On a tracked stair climber, the rear idler's shaft moves in a slot in the side rail to tension the belt. This piece lies against the rail's flat inner face, between two ribs 36 mm apart, and draws the shaft along. The shaft has an M12 end, clamped by a nut on a 24 mm washer; at the root of the thread a 13 mm shoulder stands 3 mm out of the rail's face. An M8 bolt comes through a lug on the rail, parallel to the face and 16 mm from it, in line with the slot. The lug's near face is 42 to 57 mm from the shaft's axis, depending on the setting. The bolt pulls with 1 kN. It is exposed to water and grit, and 800 are needed a year.

The bolt pulls 16 mm off the rail's face, so the piece is an angle that turns this offset pull into one along the slot. It is laser-cut from 5 mm S235, 30 mm wide, and folded once.

The flat leg has a 13.2 mm hole for the shaft's 13 mm shoulder. The upright leg's outer face stands 34 mm from that hole, which leaves 8 mm to the lug at the tightest setting. It has a 9 mm hole for the bolt, which is drilled after folding: its edge is 1.5 mm from the bend, which would draw a hole cut earlier out of round. An M8 nut is welded behind it, so that the bolt turns with one spanner. The M12 nut is slackened before adjusting and tightened again after it.

The pull acts 13.5 mm from the middle of the flat leg: 13,500 / 125 = 108 MPa beside the washer. In 3 mm sheet the same pull would give 322 MPa and bend it. The slider is zinc-plated once the nut is on.

The part in build123d (millimetres):

```python
"""Tension slider. It lies on the rail at z = 0 with the idler shaft at its origin; the bolt draws on a nut welded behind its flange, with about 1 kN."""

from math import radians, tan
from build123d import *

CLEAR = {3: 3.4, 4: 4.5, 5: 5.5, 6: 6.6, 8: 9.0, 12: 13.0}
LUG_L = 26
TENSION_X = 16
SLIDER_T, SLIDER_W, SLIDER_REACH = 5, 30, 34


def rounded_path(points, radii, shift=0):
    """The edges of a line through points, its corners rounded, moved to its left by shift."""
    points = [Vector(p) for p in points]
    radii = radii if isinstance(radii, list) else [radii] * (len(points) - 2)
    ways = [(b - a).normalized() for a, b in zip(points, points[1:])]
    left = lambda way: Vector(-way.Y, way.X) * shift
    edges, here = [], points[0] + left(ways[0])
    for corner, r, a, b in zip(points[1:], radii, ways, ways[1:]):
        lead = r * tan(radians(a.get_angle(b)) / 2)
        start, end = corner - a * lead + left(a), corner + b * lead + left(b)
        edges += [Edge.make_line(here, start), Edge.make_tangent_arc(start, a, end)]
        here = end
    return edges + [Edge.make_line(here, points[-1] + left(ways[-1]))]


def band(points, radii, first, second):
    """The strip between two parallels of a rounded line: the section of a bent sheet."""
    one, other = rounded_path(points, radii, first), rounded_path(points, radii, second)
    return upward(Face(Wire([*one, Edge.make_line(one[-1] @ 1, other[-1] @ 1), *other, Edge.make_line(other[0] @ 0, one[0] @ 0)])))


def upward(face):
    return face if face.normal_at().Z > 0 else -face


def cut_at(plane, points, tool):
    with Locations(*[plane.location * Pos(*p) for p in points]):
        add(tool, mode=Mode.SUBTRACT)


def pierce(plane, points, d, depth):
    """Plain holes from plane down to depth."""
    cut_at(plane, points, Solid.make_cylinder(d / 2, depth, Plane.XY.offset(-depth)))


def level(z, way=1):
    """A plane at height z whose points keep their x and y signs only when way is 1."""
    return Plane((0, 0, z), (1, 0, 0), (0, 0, way))


def cross_fold(points, t, r, y):
    """Adds a sheet that is bent about y: points are (x, z) on the face to whose left the metal lies, r the radii on that face."""
    extrude(Plane.XZ.offset(-y[0]) * band(points, r, 0, t), amount=y[1] - y[0], dir=(0, 1, 0))


t = SLIDER_T
with BuildPart() as slider:
    cross_fold([(-16, 0), (SLIDER_REACH, 0), (SLIDER_REACH, LUG_L + 2)], t, 2 * t, (-SLIDER_W / 2, SLIDER_W / 2))
    pierce(level(t), [(0, 0)], CLEAR[12] + 0.2, t)
    pierce(Plane.YZ.offset(SLIDER_REACH), [(0, TENSION_X)], CLEAR[8], t)

result = slider.part
```
